- 3,000 a year, for a floor-mounted welding robot: the rotating body that carries the arm's shoulder.
- Datum: turning axis; z 0 is the bottom joint, 308 mm across, held by M8 screws from below on 286 and 274 mm circles. Two 8 mm dowels locate it, on the 286 circle, 20° left of front and opposite.
- A motor 100 mm square stands on the axis from z 16 to 156, plugs to the rear, and lifts out upward.
- Shoulder axis: level, 150 mm forward, z 266. Reducer output, 140 mm across, seats at y 11 facing right, with six M10 on 74. Its case turns with the arm: 160 mm across from y 5 rightward, and 190 from y −25. The motor seats at y 45 from the left: pilot 95, four M8 on 130.
- Peak shoulder torque 1,029 N m, reversing.
- Crash stop: a 22 mm pin hangs at radius 176, 60° left of front, from z 16, and takes 19 kN 34 mm lower.
- Shoulder stop: a rubber buffer, 25 mm across, stands on an M8 stud at x 2, y −95, z 174, and meets the arm when it leans fully back.
- A 22 kg wire spool hangs on four M10 at y 208, z 27, from x −22 to 92.
- Cables rise through the part below by a slot, 34 × 50 mm, and a 34 mm hole, at radius 106, 98° and 128° right of front. They leave on the right through two grommets for 42 mm holes.

The part needs a motor well, a hollow neck and a shoulder barrel in one stiff piece. A sand casting in A356 gives all three with a single core, and keeps the rotating mass low.

The walls are about 10 mm round the well and 11 in the neck. Reversing shoulder torque works the corner where neck meets well, so they blend on a 10 mm radius, and the hollow's roof is rounded with 5. At the foot the core stands back to leave metal for two blind M8 threads under the neck.

The crash pin's socket is 50 mm deep. Its edge pressure is 6 × 19,000 × 59/(22 × 50²) + 19,000/(22 × 50) = 140 MPa, a first estimate of what the casting must bear. That asks for temper T6, which yields at about 165 MPa; as cast, A356 yields near 85, and the socket's edge would crush. At 40 mm deep it would be near 200.

The well is open at the top for the motor and at the rear for its plugs. A shelf on the left carries both spool bracket and pin boss. Sole and both shoulder faces are machined.

CAD program (CadQuery, mm):

```python
"""Turning head. x looks forward, y left; the origin is on the turning axis, 184 below the bottom joint, so z 184 here is the brief's z 0."""

import math
import cadquery as cq

SHOULDER_X = 150
SHOULDER_Z = 450
FRONT, REAR, LEFT, RIGHT, UP, DOWN = (1, 0, 0), (-1, 0, 0), (0, 1, 0), (0, -1, 0), (0, 0, 1), (0, 0, -1)
DRAFT, LEAD_IN = math.tan(math.radians(1.5)), 0.5


def facing(way, x=0, y=0, z=0):
    return cq.Plane((x, y, z), LEFT if way[0] else FRONT, way)


def outline(work, circles):
    """A band drawn anticlockwise round circles (x, y, r) on a workplane; r 0 is a sharp corner."""
    pairs = list(zip(circles, circles[1:] + circles[:1]))
    heads = [math.atan2(d - b, c - a) + math.asin((r - s) / math.hypot(c - a, d - b)) for (a, b, r), (c, d, s) in pairs]

    def on(x, y, r, head):
        return x + r * math.sin(head), y - r * math.cos(head)

    work = work.moveTo(*on(*circles[0], heads[-1]))
    for k, (a, b) in enumerate(pairs):
        if a[2]:
            sweep = (heads[k] - heads[k - 1]) % math.tau
            work = work.threePointArc(on(*a, heads[k - 1] + sweep / 2), on(*a, heads[k]))
        work = work.lineTo(*on(*b, heads[k]))
    return work.close()


def oblong(x0, x1, y0, y1, r):
    return [(x0 + r, y0 + r, r), (x1 - r, y0 + r, r), (x1 - r, y1 - r, r), (x0 + r, y1 - r, r)]


def across(sections):
    """A body with straight flanks through outlines in x and z, each at its y."""
    wires = [outline(cq.Workplane("XZ", origin=(0, y, 0)), circles).val() for y, circles in sections]
    return cq.Workplane(obj=cq.Solid.makeLoft(wires, True))


def turned(profile, at):
    """A profile of corners (diameter, height) or (diameter, height, fillet), revolved about the plane's normal."""
    plane = cq.Plane(at.origin, at.xDir, -at.yDir)
    half = cq.Workplane(plane).polyline([(p[0] / 2, p[1]) for p in profile]).close().val()
    for d, z, r in (p for p in profile if len(p) > 2):
        corner = plane.toWorldCoords((d / 2, z))
        half = half.fillet2D(r, [v for v in half.Vertices() if (v.Center() - corner).Length < 1e-5])
    return cq.Workplane(plane).newObject([half]).toPending().revolve(360, (0, 0), (0, 1))


def rod(d, z0, z1, at):
    return cq.Workplane(at).workplane(offset=z0).circle(d / 2).extrude(z1 - z0)


def even(rows, count):
    """Rows at even steps, on curves that pass through the given ones and never overshoot them."""
    rates = [[(v - u) / (b[0] - a[0]) for u, v in zip(a, b)] for a, b in zip(rows, rows[1:])]
    slopes = [rates[0], *([2 * p * q / (p + q) if p * q > 0 else 0 for p, q in zip(a, b)] for a, b in zip(rates, rates[1:])), rates[-1]]
    for i in range(count):
        s = rows[0][0] + (rows[-1][0] - rows[0][0]) * i / (count - 1)
        k = max(j for j in range(len(rates)) if rows[j][0] <= s)
        h = rows[k + 1][0] - rows[k][0]
        t = (s - rows[k][0]) / h
        yield [(1 + 2 * t) * (1 - t) ** 2 * a + t * (1 - t) ** 2 * h * p + t * t * (3 - 2 * t) * b + t * t * (t - 1) * h * q
               for a, b, p, q in zip(rows[k], rows[k + 1], slopes[k], slopes[k + 1])]


def flowing(rows, wall=0, count=12):
    """A smooth body through rows (height, x0, x1, y0, y1, corner radius), drafted along y from the parting y = 0."""
    wires = []
    for z, x0, x1, y0, y1, r in even(rows, count):
        x0, x1, y0, y1, r = x0 + wall, x1 - wall, y0 + wall, y1 - wall, max(r - wall, 4)
        low, high = -(y0 + r) * DRAFT, (y1 - r) * DRAFT
        corners = [(x0 + r + low, y0 + r, r), (x1 - r - low, y0 + r, r), (x1, 0, 0), (x1 - r - high, y1 - r, r), (x0 + r + high, y1 - r, r), (x0, 0, 0)]
        wires.append(outline(cq.Workplane("XY", origin=(0, 0, z)), corners).val())
    return cq.Workplane(obj=cq.Solid.makeLoft(wires))


def blend(casting, body, r, above=-math.inf):
    """Adds a body, with a fillet where it meets the rest."""
    joined = casting.union(body)
    rims = cq.Compound.makeCompound(casting.edges().vals() + body.edges().vals())

    def is_seam(edge):
        middle = edge.positionAt(0.5)
        return middle.z > above and cq.Vertex.makeVertex(*middle.toTuple()).distance(rims) > 1e-3

    return joined.edges().filter(is_seam).fillet(r)


def milled(body, tools):
    return body.cut(cq.Workplane("XY").newObject([tool.val() for tool in tools]))


def bore(mouth, steps, lead=LEAD_IN, seats=()):
    """A milled bore: the plane of its mouth, looking out, and its steps (diameter, depth), the widest first. The mouth has a lead-in, and so has each sunk diameter in seats."""
    corners, top = [], 0
    for d, depth in steps:
        if top:
            lead = LEAD_IN * (d in seats)
        corners, top = corners + [(d + 2 * lead, top)] * bool(lead) + [(d, top - lead), (d, -depth)], -depth
    return turned([(0, 0), *corners, (0, top)], mouth)


def polar(r, degrees):
    return r * math.cos(math.radians(degrees)), r * math.sin(math.radians(degrees))


PITCH = {3: 0.5, 4: 0.7, 5: 0.8, 6: 1, 8: 1.25, 10: 1.5, 12: 1.75, 16: 2}
CLEARANCE = {3: 3.4, 4: 4.5, 5: 5.5, 6: 6.6, 8: 9, 10: 11, 12: 13.5, 16: 18}
HEAD_D = {3: 5.5, 4: 7, 5: 8.5, 6: 10, 8: 13, 10: 16, 12: 18, 16: 24}


class Screws:
    """A set of screws: grip is what lies under the head, at are points on the tapped face, way points to the heads, sunk is the counterbore's depth."""

    def __init__(self, m, length, grip, way, at, sunk=0):
        self.m, self.length, self.grip, self.way, self.at, self.sunk = m, length, grip, way, at, sunk

    @property
    def thread(self):
        return self.length - self.grip + 2 * PITCH[self.m]

    @property
    def drilled(self):
        return self.thread + 2 * PITCH[self.m]

    def planes(self):
        return [facing(self.way, *p) for p in self.at]

    def tapped(self):
        core = self.m - PITCH[self.m]
        profile = [(0, 0), (self.m, 0), (self.m, -self.thread), (core, -self.thread), (core, -self.drilled), (0, -self.drilled - 0.3 * core)]
        return [turned(profile, plane) for plane in self.planes()]

    def cleared(self):
        holes = [rod(CLEARANCE[self.m], 0, self.grip, plane) for plane in self.planes()]
        return holes + [rod(HEAD_D[self.m] + 1, self.grip, self.grip + self.sunk, plane) for plane in self.planes() if self.sunk]


def radial(d, degrees, z):
    """The plane that looks outward from a round face."""
    return cq.Plane((*polar(d / 2, degrees), z), UP, (*polar(1, degrees), 0))


def ring(at, pcd, angles):
    """Points on a bolt circle, at the angles listed."""
    return [at.toWorldCoords(polar(pcd / 2, a)).toTuple() for a in angles]


STOP_ANGLE = -120
STOP_R = 176
TABLE_D = 308
HEAD_Z = 184
HEAD_FLANGE_T = 14
BARREL_D, BARREL_Y = 196, (-21, 55)
NECK_ROWS = [(190, -20, 134, -104, 104, 70), (235, -10, 170, -88, 92, 58), (290, 15, 206, -50, 68, 32), (350, 42, 231, -24, 49, 16),
             (410, 54, 243, -18, 42, 12), (450, 56, 245, -18, 42, 12)]
SHROUD_ROWS = [(189, -128, 96, -126, 126, 100), (240, -122, 92, -118, 118, 80), (300, -112, 86, -98, 98, 52), (345, -100, 78, -78, 78, 34)]
SHROUD_RIM_R, SHROUD_BLEND = 3, 10  # the neck's rear, which the arm's weight pulls on, runs into the shroud without a notch
LUG_Y, LUG_Z, PAD_LUG_Z, DOG_BOSS_Z = 208, (194, 228), 358, 258
LUG_FACE = oblong(-40, 112, *LUG_Z, 5)
HUB_Y = (-45, -85)


def head_skin():
    top = HEAD_Z + HEAD_FLANGE_T
    skin = flowing(SHROUD_ROWS, count=8).faces(">Z").edges().fillet(SHROUD_RIM_R)
    skin = blend(skin, flowing(NECK_ROWS), SHROUD_BLEND, above=top)
    table = turned([(0, HEAD_Z), (TABLE_D, HEAD_Z), (TABLE_D, top, 4), (0, top + 6)], facing(UP))
    skin = blend(skin, table, 5)
    barrel = turned([(0, BARREL_Y[0]), (BARREL_D - 1, BARREL_Y[0], 4), (BARREL_D, 0), (BARREL_D - 3, BARREL_Y[1], 9), (0, BARREL_Y[1])],
                    cq.Plane((SHOULDER_X, 0, SHOULDER_Z), UP, LEFT))
    skin = blend(skin, barrel, 8)
    shelf = across([(40, oblong(-60, 118, LUG_Z[0] - 4, LUG_Z[1] + 12, 5)), (LUG_Y, LUG_FACE)])  # shelf for stop dog and spool bracket
    skin = blend(skin, shelf, 5)
    skin = skin.union(across([(45, oblong(58, 113, 210, DOG_BOSS_Z + 4, 8)), (180, oblong(64, 110, 214, DOG_BOSS_Z + 1, 8))]))  # boss round the stop dog's socket
    pad_lug = across([(-62, oblong(-22, 26, 296, PAD_LUG_Z + 4, 6)), (-108, oblong(-16, 20, 334, PAD_LUG_Z + 2, 6))])  # carries the shoulder's stop buffer
    skin = blend(skin, pad_lug, 6)
    lug_end = oblong(SHOULDER_X - 11.5, SHOULDER_X + 25.5, SHOULDER_Z + 86.5, SHOULDER_Z + 115.5, 4.5)
    lug = across([(-15, lug_end), (0, oblong(SHOULDER_X - 12, SHOULDER_X + 26, SHOULDER_Z + 86, SHOULDER_Z + 116, 5)), (14, lug_end)])  # lug on the barrel
    lug = lug.faces("<Y").edges().fillet(3).faces(">Y").edges().fillet(3)
    return blend(skin, lug, 5)


PILOT_D, CARRIER_D, FLANGE, PILLAR_CIRCLE = 160, 140, (36, 56), 74
PILLARS = (50, 90, 130, 230, 270, 310)
MOTOR_PILOT = 95
MOTOR_WALL, CARRIER_WALL, CARRIER_PILOT = 34, 14, 4
INPUT_SEAL = (30, 42, 7)


def motor_bore(mouth):
    """Pilot of the motor, room for the carrier's screw heads, and seat of the input seal."""
    heads = MOTOR_WALL - CARRIER_WALL
    return bore(mouth, [(MOTOR_PILOT, heads), (INPUT_SEAL[1], heads + INPUT_SEAL[2]), (36, MOTOR_WALL)], seats=(INPUT_SEAL[1],))


PAD_D = 25
MARK_D, MARK_DEPTH = 3, 2.5  # home marks: a drilled pair at each joint lines up at its zero


def blind_hole(d, depth, at):
    return turned([(0, 2), (d, 2), (d, -depth), (0, -depth - 0.3 * d)], at)


HEAD_JOINT = facing(UP, z=HEAD_Z)
UNDER_NECK, ROUND_FLANGE = ring(HEAD_JOINT, 274, (-10, 10)), ring(HEAD_JOINT, 286, range(50, 330, 20))
HEAD_THREADS = Screws(8, 25, 7, DOWN, ROUND_FLANGE)
NECK_THREADS = Screws(8, 20, 7, DOWN, UNDER_NECK)  # blind, within the foot of the neck's front wall
FOOT_SETBACK, MOUTH_SETBACK = 26, 18  # the core stands back from these threads, and at the well's mouth from the neck's rear
ROOF_Z, ROOF_R, ROOF_CORNER_R = 342, 5, 20  # the neck's hollow ends under a rounded roof
RIM_HOLE_D, RIM_HOLE_DEPTH, RIM_HOLES = 5, 4, [radial(TABLE_D, 13 * k, HEAD_Z + 5) for k in range(-2, 2)]  # a row in the front of the head's flange
HEAD_DOWEL, HEAD_DOWELS = (8, 16), ring(HEAD_JOINT, 286, (20, 200))
TABLE_WAY, WAY_D, WAY_STRETCH, HEAD_WAY_D = polar(106, -98), 34, 16, 42
GROMMET_SEAT, GROMMET_RELIEF_D, GROMMET_RELIEF_DEPTH = facing(DOWN, *TABLE_WAY, HEAD_Z), WAY_D + 4, 8  # the head's wall is cut back over the cable slot in the part below
HEAD_WAYS = [facing(RIGHT, x, -124, 268) for x in (6, -42)]
UNIT_Y = HUB_Y[0] + FLANGE[1]
MOTOR_Y = UNIT_Y + MOTOR_WALL
SHOULDER_UNIT = facing(RIGHT, SHOULDER_X, UNIT_Y, SHOULDER_Z)
SHOULDER_MOTOR = facing(LEFT, SHOULDER_X, MOTOR_Y, SHOULDER_Z)
CARRIER_SCREWS = Screws(10, 30, CARRIER_WALL, LEFT, ring(SHOULDER_UNIT, PILLAR_CIRCLE, PILLARS))
SERVO_SCREWS = Screws(8, 25, 12, LEFT, ring(SHOULDER_MOTOR, 130, (45, 135, 225, 315)))
SHOULDER_RECESS = bore(facing(LEFT, SHOULDER_X, BARREL_Y[1], SHOULDER_Z), [(158, BARREL_Y[1] - MOTOR_Y)])
POCKET_RIM = UNIT_Y - BARREL_Y[0] + 2
SHOULDER_POCKET = bore(facing(RIGHT, SHOULDER_X, UNIT_Y - POCKET_RIM, SHOULDER_Z),
                       [(PILOT_D + 6, POCKET_RIM - CARRIER_PILOT), (CARRIER_D, POCKET_RIM)], lead=0, seats=(CARRIER_D,))
SHOULDER_PAD = (2, -95, PAD_LUG_Z)
PAD_STUD = Screws(8, 12, 0, UP, [SHOULDER_PAD])
DOG_D = 22
DOG_SOCKET_L = 50
DOG_RELIEF_D = 36
DOG_AT, DOG_MOUTH_Z = polar(STOP_R, STOP_ANGLE + 180), 200
HEAD_DOG = facing(DOWN, *DOG_AT, DOG_MOUTH_Z)  # the socket's mouth
DOG_SOCKET = bore(HEAD_DOG, [(DOG_D, DOG_SOCKET_L)])
DOG_SCREW = Screws(8, 20, DOG_BOSS_Z - DOG_MOUTH_Z - DOG_SOCKET_L, UP, [(*DOG_AT, DOG_MOUTH_Z + DOG_SOCKET_L)], 4)  # only keeps the dog from dropping out
HAND_WAY = oblong(-42, 42, 256, 420, 14)  # the well is open to the rear, at the plugs of motor 1
SHOULDER_MARK = facing(REAR, SHOULDER_X - BARREL_D / 2, BARREL_Y[0] + 8, SHOULDER_Z)


def dowel_holes(size, points):
    return [rod(size[0], -size[1] / 2 - 1, size[1] / 2 + 1, facing(UP, *p)) for p in points]


def head_room():
    """The well of motor 1 and the hollow of the neck."""
    wall = 10
    mouth = (SHROUD_ROWS[-1][0] + 2, SHROUD_ROWS[-1][1], SHROUD_ROWS[-1][2] - MOUTH_SETBACK, *SHROUD_ROWS[-1][3:])
    foot = (HEAD_Z - 5, *(x - FOOT_SETBACK for x in NECK_ROWS[0][1:3]), *NECK_ROWS[0][3:])
    roof = (ROOF_Z, NECK_ROWS[2][1], *NECK_ROWS[3][2:5], ROOF_CORNER_R)
    return (
        flowing([foot, *NECK_ROWS[1:3], roof], wall=wall + 1, count=8)
        .faces(">Z").edges().fillet(ROOF_R)
        .union(flowing([(HEAD_Z - 6, *SHROUD_ROWS[0][1:]), *SHROUD_ROWS[1:-1], mouth], wall=wall, count=8))
        .union(outline(cq.Workplane("XY", origin=(0, 0, 290)), oblong(-70, 52, -54, 54, 6)).extrude(130))
        .union(outline(cq.Workplane("YZ", origin=(-135, 0, 0)), HAND_WAY).extrude(75))
    )


SPOOL_PLATE_T = 8
SPOOL_PLATE_SCREWS = Screws(10, 25, SPOOL_PLATE_T, LEFT, [(x, LUG_Y, sum(LUG_Z) / 2) for x in (-22, 16, 54, 92)])

head = head_skin().cut(head_room())
head = milled(head, [SHOULDER_RECESS, motor_bore(SHOULDER_MOTOR), SHOULDER_POCKET])
head = milled(head, [*CARRIER_SCREWS.cleared(), *SERVO_SCREWS.tapped()])
head = milled(head, [*HEAD_THREADS.tapped(), *NECK_THREADS.tapped(), *dowel_holes(HEAD_DOWEL, HEAD_DOWELS), *(rod(HEAD_WAY_D, -42, 0, way) for way in HEAD_WAYS)])
head = milled(head, [rod(PAD_D + 3, 0, 6, facing(UP, *SHOULDER_PAD)), *PAD_STUD.tapped(), *SPOOL_PLATE_SCREWS.tapped(), blind_hole(MARK_D, MARK_DEPTH, SHOULDER_MARK)])
grommet_relief = cq.Workplane(GROMMET_SEAT).slot2D(GROMMET_RELIEF_D + WAY_STRETCH, GROMMET_RELIEF_D).extrude(-GROMMET_RELIEF_DEPTH)
head = milled(head, [grommet_relief, *(blind_hole(RIM_HOLE_D, RIM_HOLE_DEPTH, plane) for plane in RIM_HOLES)])
head = milled(head, [rod(DOG_RELIEF_D, 0, 10, HEAD_DOG), DOG_SOCKET, *DOG_SCREW.cleared()])

result = head
```
